- Closes the underside of a floor-standing robot's base, through which fitters reach the cable clamp and sleeve before the robot is set down.
- The opening is 260 mm across. Round it, the cast iron has a recess 298 mm across and 6 mm deep, measured up from the floor. Its ring-shaped seat may be tapped.
- A gasket, 1 mm thick when squeezed, lies on the seat.
- Nothing may touch the floor, screw heads included, or the robot would rock.
- It carries only its own weight. Coolant may creep under the base.
- Yearly number: 1,500.

The space between seat and floor has to hold everything. Of the brief's 6 mm, the gasket takes 1 mm and the sheet 2 mm, which leaves 3 mm for the heads. A normal M5 cap head is 5 mm high and would touch the floor. A button head is 2.75 mm high and clears it by 0.25 mm, less the paint. That is too tight: paint on both faces takes about 0.15 mm, and the sheet's thickness and the recess's depth may each be out by about 0.1 mm, which is more than the 0.1 mm left. A head could then touch the floor. So the base's designer is asked to bore the recess 6.5 mm deep, which leaves about 0.6 mm under the heads, and 0.4 mm at worst. The cover is drawn for that depth. A 2.5 mm sheet would use up the gain, so a thicker sheet is out. A 1.5 mm sheet would gain as much without the deeper recess, but it has less than half the stiffness to press the gasket between screws 140 mm apart.

Two millimetres is enough: the disc weighs about 1.1 kg, and sags only some hundredths of a millimetre over the opening.

It is 296 mm across, 1 mm clear of the recess all round. Six 5.5 mm holes lie on a 280 mm circle, about halfway across the seat, so the screws have iron on both sides.

DC01 sheet is laser-cut, with no bends and no tool. Powder coating protects it from coolant on the floor.

The part in OpenSCAD (millimetres):

```openscad
// Base cover. Its face on the gasket is z = 0, and Z points down to the floor.

$fn = 360;

diameter = 296;
thickness = 2;
clearance = 5.5;  // M5
bolts_pcd = 280;
bolts_count = 6;
bolts_start = 30;
eps = 0.01;

module bolt_holes() {
    for (k = [0 : bolts_count - 1])
        rotate([0, 0, bolts_start + k * 360 / bolts_count])
            translate([bolts_pcd / 2, 0, -eps])
                cylinder(d = clearance, h = thickness + 2 * eps);
}

module cover() {
    difference() {
        cylinder(d = diameter, h = thickness);
        bolt_holes();
    }
}

cover();
```
